Two toothed discs drive each track of a robot, and this part joins them to the drive shaft. Start from its inner end, z = 0, which rests on a 25 mm sleeve. The shaft is 17 mm and ends at z = 43.5, with an M6 thread in its end and a 5 x 5 x 25 mm key standing 2 mm proud. A washer 21 mm across and 4 mm thick, under an M6 cap screw, must pull the hub onto the sleeve. Both discs have 28 mm bores and 8.5 mm webs, whose inner faces stand 40 mm apart at z = 8.5 and 48.5. Each has three M5 screws on a 42 mm circle, the two sets 60 degrees apart. A flat plate covers the outer disc and must clamp it. Peak torque is 16 N m, in mud. 300 a year, two per robot.

Torque comes first. At the shaft's surface 16 N m is 1.9 kN, and the key bears on the hub over 2 mm of height and about 20 mm of straight length. That gives 47 MPa, which 6061-T6 carries easily, so the hub can be aluminium and stay light.

The body is 52 mm across and 40 mm long, so its two shoulders set the discs' spacing. Spigots of 27.9 mm centre them. Each shoulder has its own three M5 threads, 15 mm deep, so the inner disc can be fitted on the bench and the outer one comes off alone.

The total length is 56.5 mm, half a millimetre short of the outer disc's face, so the cover plate presses on the disc and not on the hub. A recess of 22 x 12 mm hides the washer and screw head. Its floor is at 44.5 mm, 1 mm beyond the shaft's end, so the washer pulls on the hub.

It is turned, tapped, broached for the key and anodised.

The part in CadQuery (millimetres):

```python
"""Hub. Each disc is screwed to its own shoulder."""

import cadquery as cq

TRACK_W = 80
SPROCKET_T = 20
SPROCKET_WEB = 8.5
SPROCKET_BORE = 28
SPROCKET_PCD = 42
CLAMP_D = 52
HUB_TAP = 15
HUB_L = TRACK_W - 2 * SPROCKET_T
HUB_RECESS_D = 22
HUB_RECESS = 12
HUB_SHORT = 0.5
HUB_BEARING = (17, 40, 12, 24.4)
KEY_W = 5
KEY_RISE = 2.3
PITCH = {3: 0.5, 4: 0.7, 5: 0.8, 6: 1}
LEAD_IN = 0.4


def barrel(d, low, high):
    """A cylinder about z with both rims chamfered."""
    return (
        cq.Workplane("XY", origin=(0, 0, low))
        .circle(d / 2)
        .extrude(high - low)
        .edges("%CIRCLE")
        .chamfer(LEAD_IN)
    )


HUB_END = HUB_L + 2 * SPROCKET_WEB - HUB_SHORT

spigot, bore, drilled = SPROCKET_BORE - 0.1, HUB_BEARING[0], HUB_TAP + 3 * PITCH[5]
hub = (
    barrel(spigot, 0, HUB_END)
    .union(barrel(CLAMP_D, SPROCKET_WEB, SPROCKET_WEB + HUB_L))
    .copyWorkplane(cq.Workplane("XY", origin=(0, 0, HUB_END)))
    .cboreHole(bore, HUB_RECESS_D, HUB_RECESS)
)
hub = hub.faces("<Z").edges(cq.selectors.RadiusNthSelector(0)).chamfer(LEAD_IN)
hub = hub.cut(
    cq.Workplane("XY").box(bore / 2 + KEY_RISE, KEY_W, HUB_END, centered=(False, True, False))
)

lower = cq.Workplane("XY", origin=(0, 0, SPROCKET_WEB))
upper = cq.Workplane("XY", origin=(0, 0, SPROCKET_WEB + HUB_L))
for d, depth in ((5, HUB_TAP), (5 - PITCH[5], drilled)):  # M5
    hub = hub.cut(
        upper.polarArray(SPROCKET_PCD / 2, 0, 360, 3).circle(d / 2).extrude(-depth)
    )
    hub = hub.cut(
        lower.polarArray(SPROCKET_PCD / 2, 60, 360, 3).circle(d / 2).extrude(depth)
    )

result = hub
```
